A beginner's quadcopter of up to 160 g will touch walls at 1 m/s, and a removable guard at each corner must meet the wall before the blades do. Measured from the rotor's axis on the airframe's flat seat, which has a 9.6 mm radius, there are three 1.4 mm screws 8.3 mm out, at 0 and ±121 degrees from the outward direction, a 9.2 mm tower standing through the middle, and a motor cowl of 6.5 mm radius centred 11.55 mm inboard. The propeller sweeps 68 mm radius between 16 and 25 mm up; the guard may reach 112 mm from the axis along either side of the craft and 51 mm up, has to be light, and is needed 200,000 times a year.

A wall touches only the outer side, so I use a partial rail on three spokes in place of a full ring. Polypropylene bends and springs back, and the whole guard is one moulding.

The rail curves at 105.5 mm radius about a point 18 mm inboard of the rotor. Straight out it clears the blade tips by about 18 mm. Its ends hook inward, so they don't snag. It stands above the blades, 35 mm over the seat.

The spokes run level below the propeller, about 13 mm clear at the tips, then turn up outside it. They are channels, open below, 5 mm wide and 6 mm deep. They grow shallower toward the rail, so they don't stand out past it. Their walls are 1.2 mm, and up to 1.5 mm in the bend, so they cool nearly evenly.

The hub is a solid plate, cut away round tower and cowl, with a raised cup round each screw head. A collar round the tower, as high as the spokes, joins cups and channels, because the plate alone would bend too easily. The openings between the spokes remain, so this guard doesn't stop fingers.

The spokes are this deep because a wall pushes high on the rail, which bows a spoke up toward the blades. Thin spokes, 3.0 x 3.4 mm at the hub, grooved along their undersides and 8 mm under the tips, would bow about 10 mm for each newton (29 mm from push to spoke, 57 mm from hub to blade tip, 3 mm⁴, 1,500 MPa). They would meet the blades at about 0.8 N, after some 4 mJ. The craft brings 80 mJ, and when it drifts corner first, the middle spoke of one guard takes them all.

A channel has about 57 mm⁴. With it the rail gives about 1 mm for each newton, so 80 mJ are spent at some 12.5 N. That push acts 32 mm above the channel's middle and bows it about 8 mm at the blade tips, which leaves 5 mm. The channel's lower edges then carry about 24 MPa, and polypropylene yields at some 30 MPa. The guard weighs about 6 g, 3.6 g more than with thin spokes. That sum leaves out the give of hub and seat, so the first mouldings must be run into a wall at 1 m/s, corner first and then square onto a side spoke, on a craft of 160 g.

The model, in CadQuery:

```python
"""Guard. The origin is on the rotor's axis, 4.8 mm below the airframe's seat; +x points outward from the craft."""

import math
import cadquery as cq

DRAFT = 1.0
DECK = 4.8
COWL_R = 6.5
CLEAR_D = 1.6
HEAD_ROOM = 3.0
MODULE, PINION_TEETH, GEAR_TEETH = 0.3, 11, 66
CENTRES = MODULE * (PINION_TEETH + GEAR_TEETH) / 2
TOWER_D = 9.2
POST_R = 8.3
POST_ANGLES = (0, 121, -121)
POSTS = [(POST_R * math.cos(math.radians(a)), POST_R * math.sin(math.radians(a))) for a in POST_ANGLES]
GUARD_CENTRE, RAIL_R, RAIL_Z = -18, 105.5, 40
RAIL_HALF, SPOKE_ANGLE = 39.5, 31
SPOKE_W, SPOKE_WALL, SPOKE_TOP = 5, 1.2, 10.8  # channels, open below; hub collar and screw cups are as high
SPOKE_UPPER = [(94.5, SPOKE_TOP), (102.8, RAIL_Z)]  # where the web turns up and ends: from that centre, height
SPOKE_LOWER = [(99, DECK), (106, RAIL_Z)]  # and the walls' free edges
SPOKE_KNEE_R = 6
GUARD_HUB_R, GUARD_HUB_TOP, GUARD_SCREW_SEAT = 10.2, 7.4, 7.0
GUARD_EYE_D, GUARD_EYE_R, GUARD_EYE_ANGLE = 1.3, 7.5, 65


def tan(degrees):
    return math.tan(math.radians(degrees))


def between(rows, at):
    """The row at that place, on curves that pass through the given rows and never overshoot them."""
    k = min(max(sum(r[0] <= at for r in rows) - 1, 0), len(rows) - 2)
    rates = [[(v - u) / (b[0] - a[0]) for u, v in zip(a, b)] for a, b in zip(rows, rows[1:])]
    slopes = [rates[0], *([2 * p * q / (p + q) if p * q > 0 else 0 for p, q in zip(a, b)] for a, b in zip(rates, rates[1:])), rates[-1]]
    h = rows[k + 1][0] - rows[k][0]
    t = (at - rows[k][0]) / h
    return [(1 + 2 * t) * (1 - t) ** 2 * a + t * (1 - t) ** 2 * h * p + t * t * (3 - 2 * t) * b + t * t * (t - 1) * h * q
            for a, b, p, q in zip(rows[k], rows[k + 1], slopes[k], slopes[k + 1])]


def steps(start, end, count):
    return [start + (end - start) * k / count for k in range(count + 1)]


def post(d, z0, z1, at=(0, 0)):
    """A round boss of diameter d at z0, which narrows toward z1."""
    return cq.Solid.makeCone(d / 2, d / 2 - (z1 - z0) * tan(DRAFT), z1 - z0, cq.Vector(*at, z0))


def spoke_bar(start, width):
    """A spoke before it is cored, from that distance off the guard's centre; it narrows upward for draft."""
    top = RAIL_Z + 1
    half, half_top = width / 2, width / 2 - (top - DECK) * tan(DRAFT)
    drafted = (
        cq.Workplane("YZ")
        .polyline([(-half, DECK), (half, DECK), (half_top, top), (-half_top, top)])
        .close()
        .extrude(120)
    )
    knees = cq.selectors.BoxSelector(
        (SPOKE_UPPER[0][0] - 1, -1, DECK - 1), (SPOKE_LOWER[0][0] + 1, 1, SPOKE_TOP + 1)
    )
    return (
        cq.Workplane("XZ", origin=(0, width, 0))
        .polyline([(start, DECK), *SPOKE_LOWER, *reversed(SPOKE_UPPER), (start, SPOKE_TOP)])
        .close()
        .extrude(2 * width)
        .edges("|Y")
        .edges(knees)
        .fillet(SPOKE_KNEE_R)
        .intersect(drafted)
    )


def placed(spoke, angle):
    """The spoke, turned about the guard's centre."""
    return spoke.rotate((0, 0, 0), (0, 0, 1), angle).translate((GUARD_CENTRE, 0, 0))


def oval(centre, long, short):
    """A closed section from its two half axes, which needn't be square to each other."""
    turns = steps(math.pi / 4, 2.25 * math.pi, 16)
    points = [centre + long * math.cos(t) + short * math.sin(t) for t in turns]
    way = lambda t: (short * math.cos(t) - long * math.sin(t)) * (math.pi / 8)
    hair = 0.005  # a corner too slight to see, which keeps a loft from twisting
    return cq.Wire.assembleEdges([
        cq.Edge.makeSpline(points[k:k + 5], tangents=[way(turns[k] + hair), way(turns[k + 4] - hair)],
                           parameters=[0, 1, 2, 3, 4], scale=False)
        for k in range(0, 16, 4)
    ])


def bar(path, sizes, across):
    """An oval rod along a path; sizes: (share of the length, size along across, size square to it)."""
    across = cq.Vector(*across)
    return cq.Solid.makeLoft([
        oval(path.positionAt(t), across * (a / 2), path.tangentAt(t).cross(across) * (b / 2)) for t, a, b in sizes
    ])


def rail_line():
    """The rail's centre line about the guard's centre, with its hooked ends."""
    hook_r, hook_turn = 4.5, 58
    a = math.radians(RAIL_HALF - 1)

    def on_hook(turn, past=0):
        b = a + math.radians(turn)
        return ((RAIL_R - hook_r) * math.cos(a) + hook_r * math.cos(b) - past * math.sin(b),
                (RAIL_R - hook_r) * math.sin(a) + hook_r * math.sin(b) + past * math.cos(b))

    left = [on_hook(0), on_hook(hook_turn / 2), on_hook(hook_turn), on_hook(hook_turn, 3)]
    right = [(x, -y) for x, y in left]
    return (
        cq.Workplane("XY", origin=(GUARD_CENTRE, 0, RAIL_Z))
        .moveTo(*right[3])
        .lineTo(*right[2])
        .threePointArc(right[1], right[0])
        .threePointArc((RAIL_R, 0), left[0])
        .threePointArc(left[1], left[2])
        .lineTo(*left[3])
        .wire()
        .val()
    )


path = rail_line()
sizes = [(0, 1.5, 1.5), (0.15, 1.9, 2.1), (0.5, 2.2, 3.1), (0.85, 1.9, 2.1), (1, 1.5, 1.5)]
# Each spoke's angle, and how far along it its screw stands
spokes = [(angle, (x - GUARD_CENTRE) * math.cos(math.radians(angle)) + y * math.sin(math.radians(angle)))
          for (x, y), angle in zip(POSTS, (0, SPOKE_ANGLE, -SPOKE_ANGLE))]

guard = (
    cq.Workplane("XY", origin=(0, 0, DECK))
    .circle(GUARD_HUB_R)
    .extrude(GUARD_HUB_TOP - DECK)
    .union(post(TOWER_D + 0.5 + 2 * SPOKE_WALL, DECK, SPOKE_TOP))  # collar that joins cups and spokes
)
for at in POSTS:
    guard = guard.union(post(HEAD_ROOM + 2 * SPOKE_WALL, DECK, SPOKE_TOP, at))
for angle, screw in spokes:
    guard = guard.union(placed(spoke_bar(screw - 3.3, SPOKE_W), angle))
# The same shape, narrower and moved down and out by a wall, cores the spokes from just past their screws
for angle, screw in spokes:
    core = spoke_bar(screw + 2.1, SPOKE_W - 2 * SPOKE_WALL).translate((0.9, 0, -SPOKE_WALL))
    guard = guard.cut(placed(core, angle))

room = (
    cq.Workplane("XY")
    .circle((TOWER_D + 0.5) / 2)
    .extrude(12)
    .moveTo(-CENTRES, 0)
    .circle(COWL_R)
    .extrude(12)
    .moveTo(-CENTRES / 2, 0)
    .rect(CENTRES, 6)
    .extrude(12)
    .moveTo((-12 - 7.4) / 2, 0)
    .rect(12 - 7.4, 24)
    .extrude(12)
)
guard = guard.cut(room).union(bar(path, [between(sizes, t) for t in steps(0, 1, 80)], (0, 0, 1)))

result = (
    guard.copyWorkplane(cq.Workplane("XY", origin=(0, 0, SPOKE_TOP)))
    .pushPoints(POSTS)
    .cboreHole(CLEAR_D, HEAD_ROOM, SPOKE_TOP - GUARD_SCREW_SEAT)
    .polarArray(GUARD_EYE_R, -GUARD_EYE_ANGLE, 2 * GUARD_EYE_ANGLE, 2)
    .hole(GUARD_EYE_D)
)
```
